Power, air and signals enter a robot's base through this panel, which closes a 280 × 156 mm opening against dust, on a gasket. Seen from outside and measured from the opening's centre, the base has M6 threads at x = −153, −94, −35, 59 and 153, y = ±90; the panel carries a power connector at (−96, 42) with a 62 × 34 mm body and four M4 screws on 83 × 32, two M16 bulkhead fittings at (−78, −20) and (−114, −20), and an M6 earth screw at (−96, −58). A separate cover, 212 × 204 mm and centred at (59, 0), lies on top and shares the six right-hand threads; the circuit boards on its back, 150 × 143 mm together, must pass through, and so must the nut of its signal connector at (−3, −46), 34.6 mm across the corners; 600 panels are needed a year.

This is a flat piece with many openings and little load, so it is laser cut from 4 mm S235 and zinc plated. Only the four M4 threads and the earth thread need a second operation.

The outline is 330 × 204 mm, which leaves about 24 mm of gasket land round the opening. The power connector gets a 64 × 35 mm cut-out, 1 to 2 mm larger than its body, and the fittings get 16.3 mm holes.

The window for the boards is 160 × 152 mm, so they pass with 4 mm or more on every side. The corners of the signal connector's nut clear the left edge by only 0.7 mm. The two sheets can shift 0.6 mm on their screws and the connector 0.15 mm in its 25.3 mm hole, 0.75 mm in all, so a corner can catch there. The nut, 30 mm across the flats, must therefore be tightened with a flat toward that edge, which leaves 3 mm. The window's edges stay 14 mm from the cover's screws at each end, enough for a second gasket.

The six shared screws go through both sheets into the base. Taking them out frees the cover, while the four left-hand screws keep this plate and its wiring in place.

CAD program (build123d, mm):

```python
"""Connector plate."""

import math
from collections import namedtuple
from build123d import *

LEAD_IN = 1
PITCH = {3: 0.5, 4: 0.7, 5: 0.8, 6: 1, 8: 1.25, 10: 1.5, 12: 1.75, 16: 2, 20: 2.5, 24: 3}
CLEAR = {3: 3.4, 4: 4.5, 5: 5.5, 6: 6.6, 8: 9, 10: 11, 12: 13.5, 16: 17.5, 24: 26}


def corners(a, b, about=(0, 0)):
    return [(about[0] + i * a / 2, about[1] + k * b / 2) for i, k in ((1, 1), (-1, 1), (-1, -1), (1, -1))]


def block(x0, x1, y0, y1, z0, z1, mode=Mode.ADD):
    add(Pos(x0, y0, z0) * Solid.make_box(x1 - x0, y1 - y0, z1 - z0), mode=mode)


def flare(lead):
    """By how much a lead-in (length, angle to the axis) changes a diameter."""
    return 2 * lead[0] * math.tan(math.radians(lead[1]))


Pad = namedtuple("Pad", "way at d high island", defaults=(12, 0))  # a faced circle, or a ring round a spigot
Flat = namedtuple("Flat", "way box")  # a faced rectangle: the box of metal that goes
Seat = namedtuple("Seat", "way at steps cast groove fit lead", defaults=(0, None, True, (LEAD_IN, 45)))  # steps (d, depth); groove (d, from, to); lead (depth, angle)
Holes = namedtuple("Holes", "way at d depth sink ream mouth", defaults=(None, False, 0))  # sink: counterbore (d, depth); mouth: countersink
Taps = namedtuple("Taps", "way at d depth drilled pitch", defaults=(None, None))
WAYS = {"+X": (1, 0, 0), "-X": (-1, 0, 0), "+Y": (0, 1, 0), "-Y": (0, -1, 0), "+Z": (0, 0, 1), "-Z": (0, 0, -1)}
ORIGIN = [(0, 0)]


def on(way, level, points=ORIGIN):
    """Points on the face that looks along way; each is given by its two other coordinates, in the order x, y, z."""
    k = "XYZ".index(way[1])
    return way, [(*p[:k], level, *p[k:]) for p in points]


def direction(way):
    """A way is an axis by its name, or a vector."""
    return WAYS.get(way, way)


def tap_sizes(taps):
    """Pitch, core diameter and drilled depth of tapped holes."""
    pitch = taps.pitch or PITCH[taps.d]
    return pitch, taps.d - pitch, taps.drilled or taps.depth + 3 * pitch


def machine(cuts):
    """Cuts the features, one after the other, from the part that is being built."""
    for cut in cuts.values():
        if isinstance(cut, Flat):
            block(*cut.box, mode=Mode.SUBTRACT)
            continue
        if isinstance(cut, Pad):
            edge = [(cut.island, cut.high), (cut.d, cut.high), (cut.d, 0), (cut.island, 0)]
        else:
            if isinstance(cut, Seat):
                steps = list(cut.steps)
                if cut.groove:
                    steps = [(steps[0][0], cut.groove[1]), (cut.groove[0], cut.groove[2]), *steps]
            elif isinstance(cut, Taps):
                _, core, drilled = tap_sizes(cut)
                steps = [(cut.d, cut.depth)] + [(core, drilled)] * (drilled > cut.depth)
            else:
                steps = [cut.sink] * bool(cut.sink) + [(cut.d, cut.depth)]
            wall = [p for (d, deep), top in zip(steps, [0, *(s[1] for s in steps)]) for p in ((d, -top), (d, -deep))]
            if isinstance(cut, Seat) and cut.fit:
                wall[:1] = [(steps[0][0] + flare(cut.lead), 0), (steps[0][0], -cut.lead[0])]
            if isinstance(cut, Holes) and cut.mouth:
                wall[:1] = [(cut.mouth, 0), (cut.d, (cut.d - cut.mouth) / 2)]
            edge = [(0, 0), *wall, (0, -steps[-1][1])]
        tool = Solid.revolve(Face(Wire.make_polygon([(d / 2, 0, z) for d, z in edge])), 360, Axis.Z)
        add([place * tool for place in places(cut)], mode=Mode.SUBTRACT)


def places(cut, lift=0):
    """Where screws, pins and rings stand on a feature: Z points out of the metal."""
    return [Plane(p, z_dir=direction(cut.way)).location * Pos(0, 0, lift) for p in cut.at]


PANEL_W = 330
PANEL_H = 204
SERVICE_AT = (59, 0)
WINDOW = (160, 152, 6)
PLATE_SCREWS, SERVICE_SCREWS = ([(x, y) for x in row for y in (-90, 90)] for row in ((-153, -94), [SERVICE_AT[0] + 94 * k for k in (-1, 0, 1)]))
PANEL_SCREWS = PLATE_SCREWS + SERVICE_SCREWS
PANEL_T = 4
POWER_AT = (-96, 42)
USER_AT = (-78, -20)
AIR_AT = (-114, -20)
EARTH_AT = (-96, -58)
POWER_SCREWS = corners(83, 32)  # Han 10 B bulkhead housing
PANEL_CUTS = {
    "connector screws": Taps(*on("+Z", PANEL_T, [(POWER_AT[0] + x, POWER_AT[1] + y) for x, y in POWER_SCREWS]), 4, PANEL_T, PANEL_T),
    "earth screw": Taps(*on("+Z", PANEL_T, [EARTH_AT]), 6, PANEL_T, PANEL_T),
}


def panel_outline():
    with BuildSketch() as outline:
        RectangleRounded(PANEL_W, PANEL_H, 10)
        for d, points in ((CLEAR[6], PANEL_SCREWS), (16.3, [USER_AT, AIR_AT])):
            with Locations(*points):
                Circle(d / 2, mode=Mode.SUBTRACT)
        with Locations(POWER_AT):
            RectangleRounded(64, 35, 2, mode=Mode.SUBTRACT)
        with Locations(SERVICE_AT):
            RectangleRounded(*WINDOW, mode=Mode.SUBTRACT)
    return outline.sketch


with BuildPart() as plate:
    extrude(panel_outline(), PANEL_T)
    machine(PANEL_CUTS)

result = plate.part
```
